In the hip and waist drives of a running robot, this part passes the clamping force of the driven link to the inner ring of the output bearing, and gives a rubber lip seal its running surface. Measured down from the link's face, the inner ring (50 mm bore, 55.1 outside) begins at 3 mm, as does the outer ring (55.2 bore), while the carrier inside them ends at 3.25 mm and sends a 20 mm pilot up through the middle. Into that carrier go six M5 bolts on a 40 mm circle (first at 30°), three countersunk M2.5 screws on the same circle (first at 60°) and three 6 mm pins 20.4 mm from the axis (first at 0°), which drive the link with up to 88 N m; the seal sits in a 62 mm bore, the joint turns at up to 32 rad/s in grease, and 20,000 pieces are needed a year.

The gap between link and bearing ring fixes the thickness at 3 mm, so a flat disc blanked from C45 sheet does the job, and 20,000 a year pay for the tool.

The outside is 54 mm. That covers the inner ring by 2 mm all round and stays 0.6 mm inside the outer ring's bore, so only the inner ring is clamped. The carrier ends 0.25 mm lower, so the bolts press the flange on the ring first. The rim is ground for the lip, which meets it at 32 x 0.027 = 0.86 m/s.

The holes are drilled after blanking. Those for the pins are 6.2 mm, so the pins drive the link and not this disc. The bolt holes are 5.5 mm, and the 20.2 mm bore clears the pilot. The countersinks are 6 mm wide, which sinks the M2.5 heads 0.2 mm below the face, and the link lies flat. The thinnest web, between a pin hole and the rim, is 3.5 mm.

The model, in CadQuery:

```python
"""Hip output flange."""

import cadquery as cq

CLEAR = {2.5: 2.9, 5: 5.5}  # ISO 273, medium
HEADS = {"ISO10642": {2.5: (5.6, 1.55)}}

module = 0.8
flange = 54
face = -3
pilot = 20
bolt = 5
bolt_circle = 40
second = (32, 19, 70)
pin2 = (6, 26, 9)
FLANGE_SCREW = (2.5, 8)
FLANGE_SUNK = 0.2

orbit = module * (second[0] + second[1]) / 2
flange_bore = pilot + 0.2
d = FLANGE_SCREW[0]

plate = (
    cq.Workplane("XY")
    .circle(flange / 2)
    .circle(flange_bore / 2)
    .extrude(face)
    .polarArray(bolt_circle / 2, 60, 360, 3)
    .cskHole(CLEAR[d], HEADS["ISO10642"][d][0] + 2 * FLANGE_SUNK, 90)
    .polarArray(bolt_circle / 2, 30, 360, 6)
    .hole(CLEAR[bolt])
    .polarArray(orbit, 0, 360, 3)
    .hole(pin2[0] + 0.2)
)

result = plate
```
